- Holds two battery packs down in a robot's chest, and carries the computer. The packs must come out for service.
- Datum: on the waist axis, level with the top edge of the chest's upright frame; x right, y forward, z up.
- Frame edge: y = -14 to -6, with four M4 threads at x = ±18 and ±26, y = -10. It is the only support.
- Packs: 3 kg each, x = 39 to 105 on either side, y = -4 to 84, tops at z = -2. Foam pads press on them at x = ±55, y = 38.
- Computer: 70 x 26 mm, 260 g, hangs below z = 0; M3 threads at (±28, 43) and (0, 53).
- Covers: two M3 from the front at x = ±26, y = 78, z = 3; two M3 from above at x = ±76, y = 36.
- Leads for arms and head rise between x = -30 and 30, y = 5 to 30.
- Load: a 5 g shock, about 150 N up on each pad.
- 50 a year.

The packs have to come out for service, so the bridge is a single plate on four screws that lifts away with the computer. The covers come off it first. The window is closed all round, so the leads that rise through it must also be unplugged and drawn out, and the computer's own leads unplugged.

It reaches forward from the frame's edge like a bracket, which makes bending the main load. I use 6 mm of milled 7075. A window of 64 x 35 mm lets the leads up and leaves an arm on each side, about 11 mm wide at the narrowest. Two pads with 150 N at 32 mm make 9.6 N m there, or about 75 MPa.

Ahead of these arms the plate spreads to x = ±86 and covers both pads. Behind, it narrows to ±38 at the frame.

The computer's screw heads are sunk 3 mm, flush with the top. The front cover's screws go into the plate's edge at mid-thickness, and 6 mm is enough for an M3 thread there. The upper cover's threads go right through.

CAD program (CadQuery, mm):

```python
"""Battery bridge."""

import cadquery as cq

PITCH = {2: 0.4, 2.5: 0.45, 3: 0.5, 4: 0.7, 5: 0.8, 6: 1}
CLEARANCE = {2: 2.4, 2.5: 2.9, 3: 3.4, 4: 4.5, 5: 5.5, 6: 6.6}
COUNTERBORE = {2: 4.3, 2.5: 5.1, 3: 6.1, 4: 7.6, 5: 9.2, 6: 10.7}

SHELL_GRIP = 3.5

WEB_BACK = -14
FRAME_TOP = 194
BRIDGE = 6
BRIDGE_SCREWS = [(x, -10) for x in (-26, -18, 18, 26)]
COMPUTER_Y = 50
COMPUTER_SCREWS = [(x, COMPUTER_Y + y) for x, y in ((-28, -7), (28, -7), (0, 3))]
CHEST_SCREWS = [(-26, 0), (26, 0)]
YOKE_SCREWS = [(-76, 36), (76, 36)]


def make_battery_bridge():
    """Clamps both packs into their tray and carries the computer. The frame's top edge, z = 0 in the brief, is at z = 194 here"""
    half = [(38, WEB_BACK), (44, 12), (86, 24), (86, 50), (38, 78)]
    bridge = (
        cq.Workplane("XY", origin=(0, 0, FRAME_TOP))
        .polyline(half + [(-x, y) for x, y in reversed(half)])
        .close()
        .extrude(BRIDGE)
    )
    top = FRAME_TOP + BRIDGE
    bridge = bridge.edges("|Z").edges(cq.selectors.BoxSelector((-90, 20, FRAME_TOP), (90, 80, top))).fillet(8)
    bridge = bridge.edges("|Z").edges(cq.selectors.BoxSelector((-45, 11, FRAME_TOP), (45, 13, top))).fillet(12)
    bridge = bridge.edges("|Z").edges("<Y").fillet(4)

    # the cables of arms, neck and head come up here
    cables = (
        cq.Workplane("XY", origin=(0, 17.5, FRAME_TOP))
        .rect(64, 35)
        .extrude(BRIDGE)
        .edges("|Z")
        .fillet(8)
    )
    bridge = bridge.cut(cables)

    bridge = (
        bridge.copyWorkplane(cq.Workplane("XY", origin=(0, 0, top)))
        .pushPoints(BRIDGE_SCREWS)
        .hole(CLEARANCE[4])
        .pushPoints(COMPUTER_SCREWS)
        .cboreHole(CLEARANCE[3], COUNTERBORE[3], 3)
        .pushPoints(YOKE_SCREWS)
        .hole(3)
    )

    # blind M3 threads with the tap drill run on
    thread = 8 - SHELL_GRIP + 2 * PITCH[3]
    return (
        bridge.copyWorkplane(cq.Workplane("XZ", origin=(0, 78, FRAME_TOP + 3)))
        .pushPoints(CHEST_SCREWS)
        .circle(3 / 2)
        .cutBlind(thread)
        .pushPoints(CHEST_SCREWS)
        .circle((3 - PITCH[3]) / 2)
        .cutBlind(thread + 2 * PITCH[3])
    )


result = make_battery_bridge()
```
